Two of these stiffen each fork of a 1,500 kg pallet truck, one against each side wall, and together they take a lengthwise pull of 22 kN between two pivots, or 46 kN for a moment on a step. From the floor under the heel, with y towards the tip, the 20 mm pivot pins are at y −42, z 107 and y 849, z 29, a 12 mm roller pin is at y 1,054, z 42, and a sensor cable crosses at y −30, z 50. The fork is a channel with its lower edge at z 30, its top's underside at z 76, inside bends of 8 mm and walls ending at y 1,085; an upright heel plate has its front face at y −6, a shelf's underside is at z 311, nothing may hang below z 12, and 1,200 are needed a year.

One flat plate can join all these points, so I laser-cut it from 6 mm S355 and weld it in. Along the fork it runs from z 31 to 67: just inside the lower edge, and just under the 8 mm bend that would foul a taller plate.

At the pivot near the tip the lower edge drops to z 13, which leaves 6 mm of steel under the hole. The section through that hole is 34 × 6 = 204 mm², so half of 46 kN gives 113 MPa from the pull alone.

In front of the heel plate it turns up into a horn 58 mm wide, from the fork to the shelf. It holds the other pivot with at least 11 mm of steel around it, and serves as the gusset between fork and heel plate.

Pin holes are reamed in line after welding, since welding would pull them out of true. A 14 mm hole passes the cable in a grommet. Outer edges are broken 0.3 mm.

The part in build123d (millimetres):

```python
"""Fork spine. Stiffens a fork wall, and takes the pull between the pivot near the tip (LEVER) and the one in the horn (SHAFT). Its horn is the heel's gusset, up to the shelf"""

from build123d import *

SIDES = (1, -1)  # right, left
LEAD_IN = 0.5
PLATE_T = 6
FORK_R = 8
EDGE_BREAK, OPEN_HOLE = 0.3, 25  # on cut edges that hands meet; the smaller round holes, for pins and the cable, are left out
FORK_H = 50
FORK_TOP = 80
FORK_T = 4
WALL_END_Y = 1085
LUG_DROP = 18
DROP_FLAT = 16
DROP_RUN = 50
HORN_R, HORN_TOE_Y = 22, -48
SHELF_Z = 311
SPINE_LEAD = (-30, 50)
SPINE_LEAD_D = 14
SHAFT_Y = -42
SHAFT_Z = 107
LEVER_Y = 849
LEVER_Z = 29
BIG_PIN = 20
ENTRY_Y = 1054
ENTRY_Z = 42
ENTRY_PIN = 12
SPINE_TOP = FORK_TOP - FORK_T - FORK_R - 1


def both_sides(right):
    """The corners of a symmetric outline, from those of its right half."""
    return [(-c[0], *c[1:]) for c in right[::-1] if c[0]] + list(right)


def contour(*corners):
    """A face through corners (u, v), or (u, v, radius) where they are rounded."""
    with BuildSketch() as face:
        Polygon(*[c[:2] for c in corners], align=None)
        for u, v, radius in (c for c in corners if len(c) > 2):
            fillet(face.vertices().sort_by_distance((u, v, 0))[0], radius)
    return face.sketch


def circles(places, d):
    """Holes in the sketch at hand."""
    with Locations(*places):
        Circle(d / 2, mode=Mode.SUBTRACT)


def break_edges(sheet, size):
    """Breaks the cut edges round both skins of a sheet piece; size 0 leaves it as the laser cuts it."""
    faces, beside, rims = sheet.faces().sort_by(SortBy.AREA), {}, []
    for face in faces:
        for edge in face.edges():
            beside.setdefault(edge, []).append(face)
    for _ in SIDES:
        skin = [faces[-1]]
        for face in skin:
            for edge in face.edges():
                a, b = (each.normal_at(edge @ 0.5) for each in beside[edge])
                if a.get_angle(b) < 1:
                    skin += [each for each in beside[edge] if each not in skin]
                elif not edge.is_closed or 2 * edge.radius > OPEN_HOLE:
                    rims.append(edge)
        faces = [face for face in faces if face not in skin]
    if size:
        chamfer(rims, size)


YZ = Plane.YZ


def pivot_drop(bottom):
    """The lower edge of a fork wall or spine, where it drops round the lever's pin."""
    return [(LEVER_Y + y, *rest) for y, *rest in both_sides([(DROP_FLAT, bottom - LUG_DROP, 20), (DROP_RUN, bottom, 20)])]


edge = EDGE_BREAK

bottom, nose = FORK_TOP - FORK_H + 1, SHAFT_Y - HORN_R
with BuildPart() as spine:
    with BuildSketch(YZ):
        add(contour((-PLATE_T, SPINE_TOP, 1), (-PLATE_T, SHELF_Z), (nose, SHELF_Z), (nose, SHAFT_Z, 60), (HORN_TOE_Y, bottom, 10), *pivot_drop(bottom),
                    (WALL_END_Y, bottom), (WALL_END_Y, SPINE_TOP)))
        circles([(SHAFT_Y, SHAFT_Z), (LEVER_Y, LEVER_Z)], BIG_PIN)
        circles([(ENTRY_Y, ENTRY_Z)], ENTRY_PIN)
        circles([SPINE_LEAD], SPINE_LEAD_D)
    extrude(amount=PLATE_T / 2, both=True)
    chamfer(spine.edges().filter_by(lambda e: e.geom_type == GeomType.CIRCLE and e.is_closed and e.arc_center.Y == SHAFT_Y), LEAD_IN)
    break_edges(spine, edge)

result = spine.part
```
